- Links a robot's shoulder drum to its elbow, with cables inside. 600 a year.
- Datum: shoulder axis at mid-width; x back, y right, z up, in mm.
- Foot: the drum's flat through x 12, z 106, its normal tipped 10° back. Four M8 at ±62 along, ±57 across; two 6 mm dowels 116 ±0.05 apart.
- Elbow axis at z 650. Its reducer sits on y −66: pilot 60, sixteen M4 on a 77 circle.
- Motor: flange 60 square and 6 thick, the body behind it an octagon 60 across flats, 132 long in all, 160 from the elbow axis on a line 81° below rearward. Plate on y −80, four M4 at 34 × 76.
- Right: a bearing plate on y 66. Along and across that line, M5 at (128, −41), (160, −46), (191, ±30), (163, 45); 5 mm dowel at (178, 39).
- Left cover: four M4 at −7 and 140 along, ±56 across.
- The elbow sweeps radius 108; the forearm, radius 65 about a line 30 above the elbow axis when level, folds 61° below level in front and swings over the top to 22° below level behind. The elbow's stop block, radii 58 to 72, y −64 to −58, lies 44° to 107° forward of upright when the forearm is level, with 4 mm of rubber on each end. 1° beyond either end of the swing it needs a counterpart for 3.1 kN.
- Peak moment 802 N m.

A long hollow link with a motor bay at one end calls for a cored casting, so this is sand-cast A356 with 6 mm walls, 5 mm behind the scoop and 4 to 5 mm at one corner of the motor bay.

Between foot and motor it narrows to a waist 114 mm across. The peak moment gives 802,000 / 52,200 mm³ = 15 MPa there.

The foot is a 12 mm flange. Flutes above its corners let the M8 screws be laid in from the side. Each sees 802 / 0.124 / 2 = 3.2 kN. The drum's dowels scatter by 0.05 mm, so one gets a round hole and the other a slot 9 × 6.03 mm.

At the top, the left cheek is 14 mm thick and carries the reducer and motor. The right side stays open for the elbow to enter. The hump over the motor keeps 111 mm from the elbow axis, 3 mm clear of the sweep, and a scoop in front lets the forearm fold down. A lug 7 mm high, cast on the left cheek, meets the stop block.

One strip is thin: between the motor bay's upper rear corner and the hump's rear slope. With that corner only rounded, 4 mm of wall would be left at mid-width and 3 mm at the left cheek, with nothing to spare for a shifted core. At the same corner the motor's window in the cheek runs 6 mm past the slope, and its floor would be only 3 mm thick, from y −66 to −63. So that corner of the bay is flattened parallel to the slope, 96 mm from the elbow axis, and the flat starts at y −68, so that it fills the window's corner too. That leaves 5 and 4 mm, and 5 mm under the window. The motor still clears by 2 mm, and so do the heads of its flange screws, which end at y −70.

The part in CadQuery (millimetres):

```python
"""Upper arm."""

import math
import cadquery as cq

UPPER_ARM = 650
J3_RANGE = (-61, 202)
OVERRUN = 1  # degrees from the end of a range to its hard stop
DRAFT, STOCK = 1, 2  # castings: draft from the parting at y = 0, and stock on machined faces
LEAD = 0.5  # lead-in chamfer of bores and spigots
PLAY = 0.03
CLEARANCE = {4: 4.5, 8: 9}
COUNTERBORE = {4: 8}
J3_SPIGOT, J3_INNER_CIRCLE, J3_SCREW = 60, 77, 4
INNER_SCREWS = 16  # by friction they hold 1.4 times the peak torque
SEAM_AT, SEAM_TILT, SEAM_HALF, SEAM_SCREWS, SEAM_FLANGE = (12, 106), 10, 73, (62, 57), 12
DRUM_HALF = 68
J3_BUFFER = 4  # thick, on both ends of the stop
ARM_AXIS, ARM_LEAN, ARM_WALL = 11, 1.8, 6
ARM_RADII = [(80, 88), (130, 83), (168, 75), (208, 64), (245, 58), (275, 57), (310, 60), (345, 69), (380, 80), (420, 90), (470, 94), (560, 95)]
ARM_FRONT = [(-62, 80), (-60, 125), (-46, 185), (-37, 245), (-38, 330), (-40, 448), (-40, 560)]
ARM_BACK = [(86, 80), (84, 125), (80, 200), (80, 560)]
ARM_SIDE = [(67, 80), (67, 135), (58, 235), (64, 335), (64, 560)]
ARM_FLUTE = (49, 46)  # the corner of the flutes over the four screws
HUMP_ROOM, HUMP_BACK, HUMP_SLOPE, SCOOP = 111, 91, 26, (-40, 448, 22, 62)  # clear of the elbow and of the rolling forearm; the scoop's tip, slope and radius
ELBOW_LOBE, ELBOW_PITCH, ELBOW_WAIST, ELBOW_SLANT = 62, 151, 900, -81
ELBOW_IN = 66
ELBOW_OUT = 80
ELBOW_COVER_SCREWS = [(a, b) for a in (-7, 140) for b in (-56, 56)]
J3_CENTRES = 160
J3_PLATE_SCREWS = (17, 38)
J3_STOP = (58, 72, -107, -44)
LUG_HIGH = 7


def polar(r, degrees, about=(0, 0)):
    return about[0] + r * math.cos(math.radians(degrees)), about[1] + r * math.sin(math.radians(degrees))


def slanted(spots, degrees, about=(0, 0)):
    """Spots given along and across a line that leaves `about` at that angle."""
    return [polar(b, degrees + 90, polar(a, degrees, about)) for a, b in spots]


def ring_of(circle, count):
    return [polar(circle / 2, 180 / count + k * 360 / count) for k in range(count)]


def corners(a, b, about=(0, 0)):
    return [(about[0] + i * a, about[1] + j * b) for i in (-1, 1) for j in (-1, 1)]


def outline(*points):
    """A polygon; a third number is that corner's radius."""
    wire = cq.Wire.makePolygon([cq.Vector(p[0], p[1], 0) for p in points], close=True)
    for p in points:
        if len(p) > 2:
            corner = min(wire.Vertices(), key=lambda v: math.dist(v.toTuple()[:2], p[:2]))
            wire = wire.fillet2D(p[2], [corner])
    return cq.Sketch().face(wire)


def patch(a0, a1, b0, b1, r=0):
    return outline(*(p + (r,) * bool(r) for p in ((a0, b0), (a1, b0), (a1, b1), (a0, b1))))


def discs(r, *spots):
    return cq.Sketch().push(spots or [(0, 0)]).circle(r).reset()


def kidney(r, pitch, waist):
    """Two lobes along x, joined by hollow arcs."""
    half = math.sqrt((r + waist) ** 2 - (pitch / 2) ** 2)
    a, b = pitch / 2 * r / (r + waist), half * r / (r + waist)
    return (
        cq.Sketch()
        .arc((a, b), (-r, 0), (a, -b))
        .arc((a, -b), (pitch / 2, waist - half), (pitch - a, -b))
        .arc((pitch - a, -b), (pitch + r, 0), (pitch - a, b))
        .arc((pitch - a, b), (pitch / 2, half - waist), (a, b))
        .assemble()
    )


def tilted(x, z, degrees):
    """A plane across the arm, its normal leaning from z towards x."""
    c, s = math.cos(math.radians(degrees)), math.sin(math.radians(degrees))
    return cq.Plane(origin=(x, 0, z), xDir=(c, 0, -s), normal=(s, 0, c))


def prism(sketch, plane, start, end, taper=0):
    """The sketch, drawn on the plane, from one distance along its normal to another."""
    return cq.Workplane(plane).workplane(offset=start).placeSketch(sketch).extrude(end - start, taper=taper)


def along_y(sketch, y0, y1, taper=0):
    return prism(sketch, "XZ", -y0, -y1, taper)


def drafted(sketch, half):
    """A side view, drawn out to both sides of the parting with the foundry's draft."""
    return along_y(sketch, 0, -half, DRAFT).union(along_y(sketch, 0, half, DRAFT))


ALL = patch(-900, 900, -900, 900)
DOWEL_SLOT_DEEP = 8.5
SEAM = tilted(*SEAM_AT, SEAM_TILT)
SEAM_DOWEL, SEAM_DOWELS = 6, [(-58, 0), (58, 0)]
J3_AXIS = (0, UPPER_ARM)


def on_seam(spots):
    return slanted(spots, -SEAM_TILT, SEAM_AT)


def on_arm(spots):
    return slanted(spots, ELBOW_SLANT, J3_AXIS)


def elbow_outline(grow=0):
    return kidney(ELBOW_LOBE + grow, ELBOW_PITCH, ELBOW_WAIST - grow).moved(cq.Location((*J3_AXIS, 0), (0, 0, 1), ELBOW_SLANT))


J3_MOTOR = cq.Location((*on_arm([(J3_CENTRES, 0)])[0], 0), (0, 0, 1), ELBOW_SLANT)
J3_WINDOW = patch(-35, 35, -32, 32, 6).moved(J3_MOTOR)
ARM_CHEEK_SCREWS, ARM_DOWELS = on_arm([(128, -41), (160, -46), (191, -30), (191, 30), (163, 45)]), on_arm([(178, 39)])
ARM_CHEEK_BOSS = 18  # it carries the cheek's seat out under the screw nearest J3
ARM_CHEEK_WINDOW = discs(27).face(patch(0, 43, -18, 18, 10)).clean().moved(J3_MOTOR)
ARM_FLUTES = [
    outline(
        *on_seam([(s * (ARM_FLUTE[0] + 9), SEAM_FLANGE + 125)]),
        (*on_seam([(s * ARM_FLUTE[0], SEAM_FLANGE)])[0], 6),
        *on_seam([(s * 100, SEAM_FLANGE), (s * 100, SEAM_FLANGE + 125)]),
    )
    for s in (-1, 1)
]
CHEEK_RELIEF = (
    discs(HUMP_ROOM - 18, J3_AXIS)
    .face(outline(*((*spot, 11) for spot in slanted([(0, 0), (0, 18 - HUMP_BACK), (150, 18 - HUMP_BACK), (150, 0)], -HUMP_SLOPE, J3_AXIS))))
    .clean()
)


def stop_lug():
    """It fills what the J3 stop and its buffers leave of the circle."""
    (r0, r1, a0, a1), (down, up) = J3_STOP, J3_RANGE
    a0, a1 = a1 + up + OVERRUN, a0 + 360 + down - OVERRUN  # back from upright
    arcs = []
    for r in (r0, r1):
        buffer = math.degrees(math.asin(J3_BUFFER / r))
        arcs.append([polar(r, 90 - a, J3_AXIS) for a in (a0 + buffer, (a0 + a1) / 2, a1 - buffer)])
    inside, outside = arcs
    return (
        cq.Sketch()
        .arc(*inside)
        .segment(inside[2], outside[2])
        .arc(*outside[::-1])
        .segment(outside[0], inside[0])
        .assemble()
    )


def arm_waist(wall):
    """The hourglass with its four flats, up to the hump over the J3 motor."""
    radii = [(z, r - wall) for z, r in ARM_RADII]
    waist = (
        cq.Workplane("ZX")
        .moveTo(*radii[0])
        .spline(radii[1:], includeCurrent=True)
        .lineTo(radii[-1][0], 0)
        .lineTo(radii[0][0], 0)
        .close()
        .revolve(360, (0, 0), (1, 0))
        .rotate((0, 0, 0), (0, 1, 0), ARM_LEAN)
        .translate((ARM_AXIS, 0, 0))
    )
    back = polar(HUMP_BACK + wall, 270 - HUMP_SLOPE, J3_AXIS)
    side_view = (
        outline(*((x + wall, z) for x, z in ARM_FRONT), *((x - wall, z) for x, z in ARM_BACK[::-1]))
        .face(discs(HUMP_ROOM + wall, J3_AXIS), mode="s")
        .face(outline(polar(170, -HUMP_SLOPE, back), polar(-150, -HUMP_SLOPE, back), (100, 700)), mode="s")
        .face(outline(*on_seam([(-120, 6), (120, 6), (120, -80), (-120, -80)])), mode="s")
    )
    front_view = outline(*((y - wall, z) for y, z in ARM_SIDE), *((wall - y, z) for y, z in ARM_SIDE[::-1]))
    return waist.intersect(drafted(side_view, 72)).intersect(prism(front_view, "YZ", -100, 130))


def arm_scoop(wall=0):
    x, z, slope, r = SCOOP
    return prism(discs(r + wall, (-r, 0)), tilted(x, z, slope), -20, 130).intersect(along_y(ALL, -60 - wall, 60 + wall))


def upper_arm_body():
    """Without the scoop, which a core forms."""
    flange = outline(*on_seam([(-SEAM_HALF - 0.6, -STOCK - 1.2), (SEAM_HALF + 0.6, -STOCK - 1.2), (SEAM_HALF + 0.6, SEAM_FLANGE + 3), (-SEAM_HALF - 0.6, SEAM_FLANGE + 3)]))
    elbow_root = elbow_outline(0.3).face(outline(*on_arm([(120, -70), (220, -70), (220, 70), (120, 70)])), mode="s")
    cheek_seat = elbow_outline().face(patch(-38, 78, 400, 512), mode="i")
    return (
        arm_waist(0)
        .union(drafted(flange, DRUM_HALF - 0.2))
        .union(along_y(elbow_root, -ELBOW_IN + STOCK, -ELBOW_OUT + 4, DRAFT))
        .union(along_y(elbow_outline(0.6), -ELBOW_IN + 3, -ELBOW_OUT - STOCK, DRAFT))
        .union(along_y(cheek_seat, ELBOW_IN - 4, ELBOW_IN + STOCK, 3))
        .union(along_y(discs(ARM_CHEEK_BOSS / 2, ARM_CHEEK_SCREWS[0]), ELBOW_IN - 4, ELBOW_IN + STOCK, 3))
    )


def upper_arm_room():
    """What the cores leave open."""
    room = arm_waist(ARM_WALL).cut(arm_scoop(ARM_WALL - 1)).cut(prism(ALL, SEAM, -10, SEAM_FLANGE))
    for a, b in corners(1, 1):
        room = room.cut(prism(patch(a * (ARM_FLUTE[0] - 6), a * 100, b * (ARM_FLUTE[1] - 6), b * 100), SEAM, 0, 110))
    seam_opening = patch(-42, 42, -38, 44, 15).face(patch(-50, 50, -38, 38, 15), mode="i")
    hump_flat = outline(*slanted([(60, -HUMP_BACK - 5), (130, -HUMP_BACK - 5), (130, -60), (60, -60)], -HUMP_SLOPE, J3_AXIS))
    return (
        room.cut(along_y(patch(-60, 100, 436, 560), ELBOW_IN - 13, 70))
        .union(prism(seam_opening, SEAM, -25, SEAM_FLANGE + 5))
        .union(along_y(J3_WINDOW, -ELBOW_OUT - 25, -ELBOW_IN))
        .union(along_y(patch(-35, 35, -32, 32, 28).moved(J3_MOTOR), -ELBOW_IN - 1, 34))  # room for the motor to slide
        .cut(along_y(hump_flat, -ELBOW_IN - 2, 35))  # a flat keeps the wall under the hump's rear slope, and the floor of the window's corner
        .union(along_y(ARM_CHEEK_WINDOW, 45, ELBOW_IN + 25))
    )


def j3_seat():
    """A bore with its lead-in."""
    r = J3_SPIGOT / 2
    section = [(0, 8), (r + LEAD, 8), (r + LEAD, 0), (r, -LEAD), (r, -20), (0, -20)]
    return cq.Workplane("XY", origin=(0, -ELBOW_IN, UPPER_ARM)).polyline(section).close().revolve(360, (0, 0), (0, 1))


def make_upper_arm():
    arm = upper_arm_body().cut(arm_scoop()).cut(upper_arm_room()).cut(prism(ALL, SEAM, -10, 0))
    # It points at the first dowel, so that this one only clocks the piece.
    arm = arm.cut(cq.Workplane(SEAM).pushPoints(SEAM_DOWELS[1:]).slot2D(SEAM_DOWEL + 3, SEAM_DOWEL + PLAY).extrude(DOWEL_SLOT_DEEP))
    for flute in ARM_FLUTES:
        for side in (-1, 1):
            arm = arm.cut(along_y(flute, side * ARM_FLUTE[1], side * 90))
    arm = (
        arm.cut(along_y(ALL, -ELBOW_OUT, -100))
        .cut(along_y(patch(-100, 150, 400, 800), ELBOW_IN, 100))
        .cut(along_y(CHEEK_RELIEF, -ELBOW_IN, -50))
        .union(along_y(stop_lug(), -ELBOW_IN - 1, LUG_HIGH - ELBOW_IN))
        .cut(j3_seat())
    )

    # drum screws and dowel
    arm = arm.cut(prism(discs(CLEARANCE[8] / 2, *corners(*SEAM_SCREWS)), SEAM, -0.5, SEAM_FLANGE + 0.5))
    arm = arm.cut(prism(discs(SEAM_DOWEL / 2, SEAM_DOWELS[0]), SEAM, -0.5, 9))

    # J3, its motor and the cover
    j3_screws = on_arm(ring_of(J3_INNER_CIRCLE, INNER_SCREWS))
    motor_screws = on_arm(corners(*J3_PLATE_SCREWS, (J3_CENTRES, 0)))
    arm = (
        arm.cut(along_y(discs(CLEARANCE[J3_SCREW] / 2, *j3_screws), -ELBOW_OUT - 0.5, -ELBOW_IN + 0.5))
        .cut(along_y(discs(COUNTERBORE[J3_SCREW] / 2, *j3_screws), -ELBOW_OUT - 0.5, -ELBOW_OUT + 5))
        .cut(along_y(discs(4 / 2, *motor_screws), -ELBOW_OUT - 0.5, -ELBOW_OUT + 11))
        .cut(along_y(discs(4 / 2, *on_arm(ELBOW_COVER_SCREWS)), -ELBOW_OUT - 0.5, -ELBOW_OUT + 10))
    )

    # cheek screws and dowel
    return (
        arm.cut(along_y(discs(5 / 2, *ARM_CHEEK_SCREWS), ELBOW_IN + 0.5, ELBOW_IN - 11))
        .cut(along_y(discs(5 / 2, *ARM_DOWELS), ELBOW_IN + 0.5, ELBOW_IN - 8))
    )


result = make_upper_arm()
```
